In a pair of long-nose locking pliers this jaw swings shut on the work; x runs back from its tip along the bite line, y towards the fixed jaw. It turns at (69.7, 0.6) and is driven at (62.0, -22.2), each time on a 5.5 mm rivet shank between walls 6.2 mm apart, and a return spring of 0.7 mm wire hooks in at (68.0, -11.6). The fixed jaw has 90 degree teeth of 1.43 mm pitch with the first root at x = 1.79, coarse teeth from x = 33, a flat wire anvil from x = 47.5 to 56.3, and a socket of 6 mm radius round the pivot. With 2,000 N spreading the tips, the drive rivet pushes with 7.0 kN and the pivot carries 8.0 kN; the tip must enter a 6 mm wide opening, flat work is about 4 mm thick, and 200,000 a year go into damp workshops.

Teeth, blade and two loaded pivots in one piece call for a hard, tough steel: 42CrMo4, drop forged, broached, drilled, hardened to 50 HRC and nickel plated. The plate is ground to 6 mm, which leaves 0.1 mm a side between the walls.

Bending is worst at the coarse pocket. Counting only the plate, 7.6 mm deep at the root at x = 39.45, 2,000 × 39.45 / (6 × 7.6² / 6) gives about 1,370 MPa, under the 1,500 MPa or so at which this steel yields at 50 HRC.

The fine teeth start half a pitch from the fixed ones and mesh with them; their face leans 1.8 degrees for flat work. The blade is bevelled on both sides to an edge about 0.2 mm wide.

The pivot eye has a 5.5 mm radius and clears its socket by 0.5 mm. Clamping pulls open the corner at the eye's root, so it gets R1, as does the blade's foot. Both rivet holes are 5.65 mm. The spring's eye is a 2 mm hole in a web thinned to 2 mm, which the small hook can pass round.

The model, in FreeCAD:

```python
"""Moving jaw."""

from math import copysign, radians, tan

import FreeCAD as App
import Part
from FreeCAD import Vector

JAW_PIN = (0, 0)
FORK_PIN = (-5.5, -23.5)
TIP, BITE_ANGLE = (-69.3, -7.3), 5.5
SPRING_EYE = (-0.5, -12.3)
JAW_RIVET, PIN_PLAY = (5.5, 4.5), 0.15
HOLE = JAW_RIVET[0] + PIN_PLAY
TIP_W, NOSE_L = 4.5, 45.5
PLATE, ROOT_W = 6, 9.5
FLANK_SLOPE = (ROOT_W - TIP_W) / 2 / NOSE_L
DRAFT, PLATE_EDGE_R, NOSE_EDGE_R = 5, 1, 1
FINE_PITCH, FINE_COUNT, FACE_ANGLE, TIP_GAP, ROOT_R = 1.43, 21, 1.8, 0.02, 0.3
MESH = {1: 0.35, -1: 0.15}  # how far the upper and the lower teeth reach over the line of the bite at the tips
COARSE_FIRST, COARSE_PITCH, COARSE_COUNT = 33, 2.15, 6
POCKET_X, POCKET_DEPTH, POCKET_R = 40.3, 3.4, 20
CUTTER_FROM = 47.5
CUTTER_TO = 56.3
NOTCH_R = 1  # in the corners that clamping pulls open: at the cutter's foot, and at the root of the moving jaw's pivot eye
BLADE_W = 0.2
BLADE_H = 3.3
CUTTER_GAP = {1: 0.33, -1: 0.02}  # of anvil and blade at their front: a wedge that shuts all along once the empty tips carry 900 N
EYE_D, EYE_WEB, EYE_RECESS_D = 2, 2, 8
PANEL_AT, PANEL_L, PANEL_W, PANEL_DEPTH = (53.1, -8.4), 13, 4.9, 0.4
THROAT_TO, THROAT_GAP, BITE_STOCK, PLATE_FROM = 64.2, 0.5, 0.8, 32
HEEL = [(70.8, -7.5, 4), (79.6, 2.6, 1.4), (75.3, 2.5, 1), (72.3, 6.1, 5.4), (THROAT_TO, 6.1, 5.2),
        (THROAT_TO, -0.3, NOTCH_R), (57, BITE_STOCK, 0)]
MOVING_BROW = (37, -10.6, 0)
MOVING_NOSE = [(0, BITE_STOCK, 0), (0, -3.2, 0), (17, -7.3, 150), MOVING_BROW, (NOSE_L, -7.4, 7), (NOSE_L, BITE_STOCK, 0)]
MOVING_PLATE = [(PLATE_FROM, BITE_STOCK, 0), (PLATE_FROM, -7, 0), MOVING_BROW, (46.4, -11.8, 6), (62.3, -31.5, 5.3), (68.5, -22, 5),
                (67, -16, 2), (71, -13, 3), *HEEL]
JAWS = App.Placement(Vector(*TIP, 0), App.Rotation(Vector(0, 0, 1), BITE_ANGLE))
UP = Vector(0, 0, 1)


def on_jaw(point):
    """A point given from the pivot, in axes 5.5 degrees off the bite line, as measured from the jaw's tip along that line."""
    p = JAWS.inverse().multVec(Vector(*point, 0))
    return p.x, p.y


def profile(corners, inset=0, z=0):
    """A closed wire with rounded corners; a counterclockwise one can be drawn in by an inset."""
    points = [Vector(x, y, z) for x, y, _ in corners]
    bends = []
    for before, point, after, corner in zip(points[-1:] + points[:-1], points, points[1:] + points[:1], corners):
        u, v = (point - before).normalize(), (after - point).normalize()
        turn, spread = u.cross(v).z, 1 + u.dot(v)
        point = point + (UP.cross(u) + UP.cross(v)) * (inset / spread)
        if corner[2]:
            radius = corner[2] - copysign(inset, turn)
            reach = radius * abs(turn) / spread
            start, end = point - u * reach, point + v * reach
            centre = start + UP.cross(u) * copysign(radius, turn)
            bends.append((start, centre + (point - centre).normalize() * radius, end))
        else:
            bends.append((point, None, point))
    edges = []
    for (start, middle, end), following in zip(bends, bends[1:] + bends[:1]):
        if middle is not None:
            edges.append(Part.Arc(start, middle, end).toShape())
        edges.append(Part.LineSegment(end, following[0]).toShape())
    return Part.Wire(edges)


def bite(side):
    """What is cut from the upper (1) or lower (-1) jaw: 90 degree teeth with round roots, fine along the face and coarse round the pocket,
    then cutter and throat. The two jaws' fine teeth stand half a pitch apart, and mesh at the tips."""
    roots = [(x := (i + 1 + side / 4) * FINE_PITCH, FINE_PITCH / 2 - MESH[side] + x * tan(radians(FACE_ANGLE))) for i in range(FINE_COUNT)]
    roots += [(x := COARSE_FIRST + i * COARSE_PITCH, POCKET_DEPTH - (x - POCKET_X) ** 2 / (2 * POCKET_R)) for i in range(COARSE_COUNT)]
    line = [(-1, TIP_GAP, 0), (roots[0][0] - roots[0][1] + TIP_GAP, TIP_GAP, 0)]
    for (x0, y0), (x1, y1) in zip(roots, roots[1:]):
        line += [(x0, y0, ROOT_R), ((x0 + x1 + y0 - y1) / 2, (y0 + y1 - x1 + x0) / 2, 0)]
    x, y = roots[-1]
    crest, pivot, gap = y - COARSE_PITCH / 2, on_jaw(JAW_PIN)[0], CUTTER_GAP[side]
    line += [(x, y, ROOT_R), (x + COARSE_PITCH / 2, crest, 0), (CUTTER_FROM - crest, crest, NOTCH_R),
             (CUTTER_FROM, gap, 0), (CUTTER_TO, gap * (pivot - CUTTER_TO) / (pivot - CUTTER_FROM), 0),
             (CUTTER_TO + THROAT_GAP, THROAT_GAP, 0), (THROAT_TO, THROAT_GAP, NOTCH_R if side < 0 else 0),
             (THROAT_TO, -2 * BITE_STOCK, 0), (-1, -2 * BITE_STOCK, 0)]
    return profile([(x, side * y, radius) for x, y, radius in line], z=-ROOT_W)


def drafted(corners, height):
    return Part.makeLoft([profile(corners), profile(corners, height * tan(radians(DRAFT)), height)], True, True)


def slot(centre, length, width, z):
    x, y = centre
    r, a = width / 2, (length - width) / 2
    return Part.Wire([
        Part.LineSegment(Vector(x - a, y - r, z), Vector(x + a, y - r, z)).toShape(),
        Part.Arc(Vector(x + a, y - r, z), Vector(x + a + r, y, z), Vector(x + a, y + r, z)).toShape(),
        Part.LineSegment(Vector(x + a, y + r, z), Vector(x - a, y + r, z)).toShape(),
        Part.Arc(Vector(x - a, y + r, z), Vector(x - a - r, y, z), Vector(x - a, y - r, z)).toShape(),
    ])


def top_edges(shape):
    return max(shape.Faces, key=lambda f: f.CenterOfMass.z).Edges


def half_jaw(side, nose, plate, thickness, cutter_w, cutter_h, stock, cutter_stock):
    """One side of a jaw's forging: tapered nose, plate and the cutter's bevel. Stock lies on the faces that are ground."""
    x0, x1 = -1, NOSE_L + 1
    top = TIP_W / 2 + stock
    section = [(x0, -1), (x1, -1), (x1, top + x1 * FLANK_SLOPE), (x0, top + x0 * FLANK_SLOPE), (x0, -1)]
    wedge = Part.Face(Part.makePolygon([Vector(x, -20, z) for x, z in section])).extrude(Vector(0, 40, 0))
    flank = drafted(nose, ROOT_W / 2 + 1).common(wedge)
    flank = flank.makeFillet(NOSE_EDGE_R, [
        e for e in top_edges(flank) if side * e.CenterOfMass.y > POCKET_DEPTH and e.CenterOfMass.x < PLATE_FROM
    ])
    half = drafted(plate, thickness / 2 + stock)
    half = half.makeFillet(PLATE_EDGE_R, [e for e in top_edges(half) if side * e.CenterOfMass.y > 8])

    origin = Vector(CUTTER_TO, 0, cutter_stock)
    rise = Vector(tan(radians(DRAFT)), 0, 1).normalize()
    section = [(-side, cutter_w / 2), (0, cutter_w / 2), (2 * side * cutter_h, PLATE - cutter_w / 2), (-side, PLATE), (-side, cutter_w / 2)]
    bevel = Part.Face(Part.makePolygon([origin + Vector(0, y, 0) + rise * h for y, h in section]))
    bevel = bevel.extrude(Vector(-(CUTTER_TO - NOSE_L + 1), 0, 0))
    return half.cut(bevel).fuse(flank).removeSplitter()


def moving_jaw_forging(stock=0):
    flare = PLATE / 2 * tan(radians(2 * DRAFT))
    recess = Part.makeCone(EYE_RECESS_D / 2, EYE_RECESS_D / 2 + flare, PLATE / 2, Vector(*on_jaw(SPRING_EYE), EYE_WEB / 2))
    floor = PLATE / 2 - PANEL_DEPTH
    panel = Part.makeLoft([
        slot(PANEL_AT, PANEL_L, PANEL_W, floor),
        slot(PANEL_AT, PANEL_L + 2 * flare, PANEL_W + 2 * flare, floor + PLATE / 2),
    ], True, True)
    half = half_jaw(-1, MOVING_NOSE, MOVING_PLATE, PLATE, BLADE_W, BLADE_H, stock, stock).cut(recess)
    return half.fuse(half.mirror(Vector(0, 0, 0), UP)).removeSplitter().cut(panel)


pin_holes = [Part.makeCylinder(HOLE / 2, 2 * ROOT_W, Vector(*on_jaw(pin), -ROOT_W)) for pin in (JAW_PIN, FORK_PIN)]
spring_eye = Part.makeCylinder(EYE_D / 2, 2 * ROOT_W, Vector(*on_jaw(SPRING_EYE), -ROOT_W))
teeth = Part.Face(bite(-1)).extrude(Vector(0, 0, 2 * ROOT_W))

result = moving_jaw_forging().cut(teeth)
for hole in [*pin_holes, spring_eye]:
    result = result.cut(hole)
result = result.removeSplitter()
Part.show(result)
```
